We need a ring that seals a 3/8 in tube into a fitting body, metal on metal, at up to 96.5 bar and -200 to +200 °C. It slides over tube of 9.525 mm OD, 9.655 at most. Taking the body's rim as datum, the body's conical mouth is 11.6 mm across there and narrows at 40° included to 9.7 mm, 2.6 mm deeper; its yield is 515 MPa and it must survive reuse.

Behind sits a harder gripping ring. Its thin barrel starts 2.75 mm outside the rim, with a tip 10.4 mm across, and grows to 10.7 mm before a 12.7 mm flange 2.3 mm further out. The nut drives it inward with up to 24 kN. This part should wedge within 0.8 mm, then turn that tip inward onto the tube, and still fit a 13.1 mm nut bore. Water, oil and ethanol touch it. Quantity: 40,000 a year.

Two jobs meet in this ring: closing its own nose onto the tube and bending the tip behind it. For the first, the outside cone is 32° included, slimmer than the mouth, so the 10.5 mm nose bears first and has 1.1 mm of cone ahead. The nose keeps a 0.4 mm land.

For the second, the back has a recess at 40° to the axis, opening to 11.3 mm. It touches only the outer corner of the 10.4 mm tip and forces it inward. A 12.5 mm collar hoops the recess and leaves 0.3 mm a side for swelling in the nut.

The material is cold-drawn 304 at 515 MPa, no harder than the mouth it must seal in again. The ring is turned from round bar, 4.8 mm long, with its 9.7 mm bore, cone and recess cut in one chucking so that the seal runs true to the tube.

The part in CadQuery (millimetres):

```python
"""Front ferrule. z runs outward from its nose, which starts 1.5 mm inside the body's rim."""

from math import radians, tan
import cadquery as cq

SOCKET_D = 9.7  # takes 3/8 in OD tube to ASTM A269
FERRULE_BORE = SOCKET_D  # passes the largest 3/8 in tube of ASTM A269 (+0.13)
NOSE_D = 10.5  # the front ferrule's tip; 1.1 of the mouth lies ahead of it
FRONT_D, FRONT_L = 12.5, 4.8  # collar that hoops the recess
SEAL_ANGLE = 32  # included; slimmer than the mouth, so the nose bears first
CAM_D, CAM_ANGLE = 11.3, 50  # recess that closes the back ferrule's tip; to the end face


def rise(d0, d1, angle):
    """Length of a cone from diameter d0 to d1 whose side lies at angle to the end face."""
    return (d1 - d0) / 2 * tan(radians(angle))


SEAL_SLOPE = 90 - SEAL_ANGLE / 2
SEAL_L = rise(NOSE_D, FRONT_D, SEAL_SLOPE)
RECESS_L = rise(FERRULE_BORE, CAM_D, CAM_ANGLE)


def half_section(*corners):
    """Sketches the outline to revolve, from (diameter, station) pairs."""
    return cq.Workplane("XZ").polyline([(d / 2, z) for d, z in corners]).close()


ferrule = half_section(
    (FERRULE_BORE, 0), (NOSE_D, 0), (FRONT_D, SEAL_L),  # sealing cone
    (FRONT_D, FRONT_L), (CAM_D, FRONT_L), (FERRULE_BORE, FRONT_L - RECESS_L),  # recess
).revolve(360, (0, 0, 0), (0, 1, 0))

result = ferrule
```
